Stationary ring round a strain wave gear in a robot joint; it holds the output bearing.

- Datum: the gear's fixed toothed ring, z = 0; output toward +z.
- Toothed ring: Ø102, with a Ø85.99 pilot 1.5 proud. A 3 mm spring pin at 11.25° on Ø94 stands 3.5 out of it.
- The gear's thin cup turns inside, up to z 25.3, and needs Ø83 up to z 21.4. From there its corner is bevelled at 45°, from Ø79.7 to Ø72.9.
- Bearing: Ø80 outside, split outer ring, z 31.8 to 44.8. A Ø58 hub passes below it.
- Clamp ring on top: Ø102, seated at z 45.8, with a Ø79.96 step 1 mm deep onto the bearing; 3 mm dowel at −11.25° on Ø94.
- Sixteen M4 on Ø94 run through the whole stack, tightened to 4 N m at most.
- Surrounding bore: Ø104.
- Tilt on the bearing up to 336 N m; grease inside, with liquid gasket on both end faces.
- Make 300 a year.

The housing is a tube with one inner ledge, turned from 6061 bar and drilled through for the sixteen M4. At Ø102 it passes the surrounding bore by 1 mm.

The ledge under the bearing is 5.5 mm thick, with a 45° gusset where it meets the wall. Tilt loads it with up to 336,000 / (π × 37.5²) = 76 N/mm. At the bearing's outer edge, where the gusset makes it 6.25 thick, that gives 76 × 2.5 × 6 / 6.25² = 29 MPa. The clamp ring presses on the ledge too. At 4 N m an M4 pulls with about 5 kN; even if the ledge took all of that, it would be 16 × 5,000 / (2π × 37.5) = 340 N/mm, or 130 MPa more. The 160 MPa in all stay well under the 240 at which 6061-T6 may yield.

The bore round the cup is Ø83.5, and the ledge starts 1 mm beyond the cup's end. The gusset reaches down to z 23.8, beside the cup's bevelled corner, and clears it by 3 mm.

The top face is cut back by 0.2 except for a narrow heel outside the screws. The clamp ring rocks on that heel like a strap clamp, so its step always presses the split bearing ring shut, even if the ring is a little narrow.

At the bottom an Ø86 recess takes the pilot. The spring pin gets a plain drilled hole, the dowel a reamed one.

The model, in CadQuery:

```python
"""Large gear housing."""

import cadquery as cq

CLEARANCE = {2: 2.4, 2.5: 2.9, 3: 3.4, 4: 4.5, 5: 5.5, 6: 6.6}
CLAMP_GAP = 0.2  # behind whatever clamps a bearing ring; a ring may be 0.12 under its width
PILOT = 1.5  # depth of the centring steps
DOWEL = 3
DOWEL_LENGTH = 6
GUSSET = 2.5
STACK_PIN = 3

od, pcd, screw, bolts, stack_pin, pilot, flange_t, plate_t = 102, 94, 4, 16, 20, 86, 8.5, 4
spline_w, cup, cup_bore, shoulder = 14, 23.8, 83.5, 6.5
roller_od, roller_w, roller_lip = 80, 13, 70
size = 0.3  # chamfer of the outside corners

# the heights of the stack
spline_z = flange_t - PILOT
gear_housing_z = spline_z + spline_w - PILOT
cup_z = spline_z + spline_w + cup
roller_z = cup_z + shoulder
clamp_z = roller_z + roller_w
plate_z = spline_z - plate_t

# z = 0 lies on the circular spline. A gusset backs the output bearing's ledge; the clamp ring lies on a narrow heel outside the bolts.
top = clamp_z + 1 - gear_housing_z
seat = roller_z - gear_housing_z
web = cup_z + 1 - gear_housing_z
heel = (pcd + CLEARANCE[screw]) / 2 + 0.3
ledge = top - CLAMP_GAP
step = PILOT + 0.3

gear_housing_section = [
    (pilot / 2, size),
    (pilot / 2 + size, 0),
    (od / 2 - size, 0),
    (od / 2, size),
    (od / 2, top - 0.1),
    (od / 2 - 0.1, top),
    (heel, top),
    (heel - CLAMP_GAP, ledge),
    (roller_od / 2 + size, ledge),
    (roller_od / 2, ledge - size),
    (roller_od / 2, seat),
    (roller_lip / 2 + size, seat),
    (roller_lip / 2, seat - size),
    (roller_lip / 2, web),
    (cup_bore / 2 - GUSSET, web),
    (cup_bore / 2, web - GUSSET),
    (cup_bore / 2, step + size),
    (cup_bore / 2 + size, step),
    (pilot / 2, step),
]
housing = cq.Workplane("XZ").polyline(gear_housing_section).close().revolve(360, (0, 0), (0, 1))

# through bolts
through_bolts = (
    cq.Workplane("XY", origin=(0, 0, -1))
    .polarArray(pcd / 2, 0, 360, bolts)
    .circle(CLEARANCE[screw] / 2)
    .extrude(top + 2)
)

# reamed dowel hole for the seal ring
depth = DOWEL_LENGTH / 2 + 0.3
drill_r = DOWEL / 2 - 0.1
dowel_hole = (
    cq.Workplane("XZ")
    .polyline([
        (0, 0.2),
        (DOWEL / 2, 0.2),
        (DOWEL / 2, -depth),
        (drill_r, -depth),
        (drill_r, -depth - 0.6),
        (0, -depth - 0.6 - 0.6 * drill_r),
    ])
    .close()
    .revolve(360, (0, 0), (0, 1))
    .translate((pcd / 2, 0, top))
    .rotate((0, 0, 0), (0, 0, 1), -180 / bolts)
)

# A spring pin lines up the bolt holes of circular spline and gear housing. It gives to their holes, so that the pilots alone centre the gear.
pin_depth = plate_z + stack_pin - gear_housing_z + 0.5
stack_pin_hole = (
    cq.Workplane("XZ")
    .polyline([
        (0, -0.2),
        (STACK_PIN / 2, -0.2),
        (STACK_PIN / 2, pin_depth),
        (0, pin_depth + 0.6 * STACK_PIN / 2),
    ])
    .close()
    .revolve(360, (0, 0), (0, 1))
    .translate((pcd / 2, 0, 0))
    .rotate((0, 0, 0), (0, 0, 1), 180 / bolts)
)

result = housing.cut(through_bolts).cut(dowel_hole).cut(stack_pin_hole)
```
